Our sandblast cabinet has two glove ports in its front panel. At each port a plastic mounting ring is screwed to the outside of the panel, and its sleeve passes through a 177 mm hole. I need the seal between ring and panel, so that room air and dust can't pass around the sleeve.

Measured from the port's axis, the sleeve is 176 mm in diameter with a 1.5 mm fillet where it meets the flange. Six screw bosses, up to 9.2 mm in diameter and with the same fillet at their roots, stand on a 206 mm circle. The ring's rim and bosses land hard on the panel, which leaves 3.7 mm between the panel and the flat underside of the flange. The seal should be compressed by 25 to 40%. The chamber runs about 150 Pa below room pressure, and the operator's arms tug at the ring all day. We need 6,000 a year.

The seal has to fill a 3.7 mm gap around a sleeve, inside a ring of screw bosses. Foam suits this because it follows small errors in the panel and needs little force from the screws. A flat ring can be cut from sheet on a steel-rule die.

The foam is 5.5 mm thick. Closed to 3.7 mm it is squeezed by 1.8 / 5.5 = 33%, in the middle of the range asked for.

The inside diameter is 179 mm. That just clears the fillet at the sleeve's root, 176 + 2 × 1.5, and keeps the foam 1 mm back from the edge of the panel's hole. The outside diameter is 196 mm, which stays 0.4 mm inside the bosses and touches only their root fillets, where the foam gives. This leaves an unbroken band 8.5 mm wide, with no screw holes through it.

CAD program (build123d, mm):

```python
"""Glove seal."""

from build123d import *

GLOVE_FOAM = 5.5
RING_WALL = 3
RING_BORE = 170
RING_BOLT_CIRCLE = 206
SLEEVE_R = RING_BORE / 2 + RING_WALL


def boss(diameter, start, end, *places, mode=Mode.ADD):
    with Locations(*[place * Pos(0, 0, (start + end) / 2) for place in places or [Location()]]):
        Cylinder(diameter / 2, abs(end - start), mode=mode)


def bore(diameter, start, end, *places):
    boss(diameter, start, end, *places, mode=Mode.SUBTRACT)


outside = RING_BOLT_CIRCLE - 10
inside = 2 * SLEEVE_R + 3
thick = GLOVE_FOAM

with BuildPart() as ring:
    boss(outside, 0, thick)
    bore(inside, 0, thick)

result = ring.part
```
